The last gear of a servo is also its output shaft, carrying 2.45 N m and 98 N sideways from a horn with a 25-tooth spline, 5.9 mm across and 5.35 at the roots, and an M3 screw 5 mm deep. Up from its lower end, it turns on the 12 mm outside of a bearing from 0 to 3 mm and in the 6 mm bore of another from 10.3 to 13.3, with the horn from 14.5; a steel pinion of 11 teeth, module 0.5, shift 0.48, drives it 3:1 at 11.2 mm centres between 1.35 and 7.1, with its own wheel, 15.5 mm across, above that up to 10.1, in a chamber 17.9 mm wide. It holds a 2.5 mm stop pin on a 6 mm radius, opposite the pinion at mid travel, swings 95 degrees each way, and takes a 5 x 2.2 mm sensor key at 3.2 with two 1.2 mm pegs 3.2 mm apart, square to the pin's radius; 100,000 a year.

One piece from tooth to spline leaves no joint in the path of 2.45 N m. It is turned from hard phosphor bronze bar at both ends, then hobbed and broached.

The wheel has 33 teeth, 5.3 mm wide, and is 17.45 mm across, just inside the chamber. The tooth force is 2.45 N m / 8.4 mm = 292 N.

The lower bearing is pressed into a bore of 11.99 mm, partly inside the wheel, which saves height. The upper journal is 5.99 mm and slides in. The shoulder under it is only 6.6 mm, and so clears the wheel on the pinion by 0.16 mm.

Below the spline a neck of 5.3 mm, just under the root diameter, lets the broach run out. It is the slimmest section: with the 3 mm thread inside, the torque puts 93 MPa of shear on it.

The stop pin's hole comes within 0.36 mm of the root circle. It therefore lies behind a tooth, and one that never reaches the pinion within the 95 degrees.

The part in CadQuery (millimetres):

```python
"""Output gear."""

import math
import cadquery as cq

CENTRES_4 = 11.2
STAGE_4 = (0.5, 11, 33, 0.48, CENTRES_4, 0.04)
PRESSURE_ANGLE, PINION_BACKLASH = 20, 0.01  # the wheel takes the rest
WHEEL_4_Z = (27.1, 32.4)
CHAMFER = 0.3
SPLINE_TEETH, SPLINE_D, SPLINE_ROOT_D, SPLINE_LAND = 25, 5.9, 5.35, 0.1
SPLINE_Z, SPLINE_CHAMFER = (40, 44.5), 0.4
HORN_THREAD = 3
HORN_THREAD_L = 5
HORN_DRILL_D = 2.5
HORN_DRILL_L = 6.5
HORN_SINK_D = 3.7
NECK_D, NECK_L, JOURNAL_TOP = 5.3, 0.7, 38.8  # the spline's broach runs out in the neck
UPPER_BEARING, UPPER_BEARING_Z = (6, 10, 3), 36  # MR106: bore, outside, width
LOWER_BEARING, LOWER_BEARING_Z = (6, 12, 3), 25.7  # MR126: of its static 295 N, a stall asks 240
RELIEF = 0.2
END_PLAY = 0.2
HUB_BORE = LOWER_BEARING[1] - 0.01
JOURNAL_D = UPPER_BEARING[0] - 0.01
SHOULDER_D, HUB_D, HUB_SHOULDER_D = 6.6, 14.6, 9.2
KEY_D = 5
KEY_H = 2.2
PEG_D = 1.2
PEG_Y = 1.6
PEG_HOLE_L = 1.6
KEY_Z = LOWER_BEARING_Z + LOWER_BEARING[2] + RELIEF
STOP_PIN_R = 6
STOP_PIN_HOLE = 2.48
STOP_HOLE_L = 3.2
LIP_PLAY = 0.05


def level(z):
    return cq.Workplane("XY", origin=(0, 0, z))


def polar(radius, degrees):
    return radius * math.cos(math.radians(degrees)), radius * math.sin(math.radians(degrees))


def lean(height, degrees):
    return height * math.tan(math.radians(degrees))


def span(heights):
    return heights[1] - heights[0]


def involute(angle):
    return math.tan(angle) - angle


def wheel_of(stage):
    """Its shift is what the centres leave after the pinion's."""
    module, pinion_teeth, teeth, pinion_shift, centres, backlash = stage
    pressure, mean_teeth = math.radians(PRESSURE_ANGLE), (pinion_teeth + teeth) / 2
    working = math.acos(module * mean_teeth * math.cos(pressure) / centres)
    both_shifts = mean_teeth * (involute(working) - involute(pressure)) / math.tan(pressure)
    return module, teeth, round(both_shifts - pinion_shift, 2), round(backlash - PINION_BACKLASH, 2)


def tip_d(gear):
    module, teeth, shift, _ = gear
    return module * (teeth + 2 + 2 * shift)


def half_tooth(gear, radius):
    """Half the angle of an involute tooth at a radius."""
    module, teeth, shift, backlash = gear
    pressure, pitch_r = math.radians(PRESSURE_ANGLE), module * teeth / 2
    here = math.acos(min(1, pitch_r * math.cos(pressure) / radius))
    thickness = module * (math.pi / 2 + 2 * shift * math.tan(pressure)) - backlash
    return math.degrees(thickness / (2 * pitch_r) + involute(pressure) - involute(here))


def gear_outline(gear, z):
    """Involute teeth with rounded roots, the first one on +x."""
    module, teeth, _, _ = gear
    pitch, tip = 360 / teeth, tip_d(gear) / 2
    root = tip - 2.25 * module
    foot = root + 0.3 * module
    middle = (foot + tip) / 2
    at_foot, at_middle, at_tip = (half_tooth(gear, r) for r in (foot, middle, tip))
    outline = level(z).moveTo(*polar(foot, -at_foot))
    for k in range(teeth):
        turn = k * pitch
        outline = (
            outline
            .threePointArc(polar(middle, turn - at_middle), polar(tip, turn - at_tip))
            .threePointArc(polar(tip, turn), polar(tip, turn + at_tip))
            .threePointArc(polar(middle, turn + at_middle), polar(foot, turn + at_foot))
            .threePointArc(polar(root, turn + pitch / 2), polar(foot, turn + pitch - at_foot))
        )
    return outline.close()


def spline_corners(tip_d=SPLINE_D):
    """Straight flanks, with a small land at each tip and root; a larger tip_d runs the flanks on."""
    pitch, root_land, tip_land = 360 / SPLINE_TEETH, math.degrees(SPLINE_LAND / SPLINE_ROOT_D), math.degrees(SPLINE_LAND / SPLINE_D)
    half_root = pitch / 2 - root_land
    half_tip = half_root + (tip_land - half_root) * (tip_d - SPLINE_ROOT_D) / (SPLINE_D - SPLINE_ROOT_D)
    corners = ((SPLINE_ROOT_D, -half_root), (tip_d, -half_tip), (tip_d, half_tip), (SPLINE_ROOT_D, half_root))
    return [polar(d / 2, k * pitch + turn) for k in range(SPLINE_TEETH) for d, turn in corners]


def round_piece(points):
    """A round piece, from the (diameter, height) corners of its half section."""
    section = cq.Workplane("XZ").polyline([(d / 2, z) for d, z in points]).close()
    return section.revolve(360, (0, 0, 0), (0, 1, 0))


def over_hub(z):
    """A height above the servo's base, as a height above this gear's lower end."""
    return z - LOWER_BEARING_Z


SHAFT_PROFILE = [(d, over_hub(z)) for d, z in [
    (SHOULDER_D, WHEEL_4_Z[1]), (SHOULDER_D, UPPER_BEARING_Z - END_PLAY), (JOURNAL_D, UPPER_BEARING_Z - END_PLAY),
    (JOURNAL_D, JOURNAL_TOP), (NECK_D, SPLINE_Z[0] - NECK_L), (NECK_D, SPLINE_Z[0]), (SPLINE_D, SPLINE_Z[0]),
    (SPLINE_D, SPLINE_Z[1] - SPLINE_CHAMFER), (SPLINE_D - 2 * SPLINE_CHAMFER, SPLINE_Z[1])]]
HUB_PROFILE = [
    (HUB_BORE + 2 * RELIEF, 0), (HUB_BORE, CHAMFER), (HUB_BORE, LOWER_BEARING[2]),
    (HUB_SHOULDER_D, LOWER_BEARING[2]), (HUB_SHOULDER_D, over_hub(KEY_Z)),
    (KEY_D, over_hub(KEY_Z)), (KEY_D, over_hub(KEY_Z) + KEY_H)]

top, wheel_z = over_hub(SPLINE_Z[1]), over_hub(WHEEL_4_Z[0])
gear = (
    gear_outline(wheel_of(STAGE_4), wheel_z).extrude(span(WHEEL_4_Z))
    .union(level(0).circle(HUB_D / 2).extrude(wheel_z))
    .union(round_piece([(0, SHAFT_PROFILE[0][1]), *SHAFT_PROFILE, (0, top)]))
)

# Flutes of the spline
flutes = (
    level(top)
    .circle(SPLINE_D)
    .polyline(spline_corners(SPLINE_D + LIP_PLAY)).close()
    .extrude(-span(SPLINE_Z))
)
gear = gear.cut(flutes)

# Countersunk M3 thread
sink, point = (HORN_SINK_D - HORN_THREAD) / 2, lean(HORN_DRILL_D / 2, 20)
hole = [(0, 0), (HORN_SINK_D, 0), (HORN_THREAD, sink), (HORN_THREAD, HORN_THREAD_L), (HORN_DRILL_D, HORN_THREAD_L), (HORN_DRILL_D, HORN_DRILL_L), (0, HORN_DRILL_L + point)]
gear = gear.cut(round_piece([(d, top - deep) for d, deep in hole]))

# Seats of the lower bearing, the key and the stop pin
key_top = HUB_PROFILE[-1][1]
pegs = level(key_top).pushPoints([(0, -PEG_Y), (0, PEG_Y)]).circle(PEG_D / 2).extrude(PEG_HOLE_L)
stop_pin = level(over_hub(WHEEL_4_Z[1])).center(STOP_PIN_R, 0).circle(STOP_PIN_HOLE / 2).extrude(-STOP_HOLE_L)
gear = gear.cut(round_piece([(0, 0), *HUB_PROFILE, (0, key_top)])).cut(pegs).cut(stop_pin)

result = gear
```
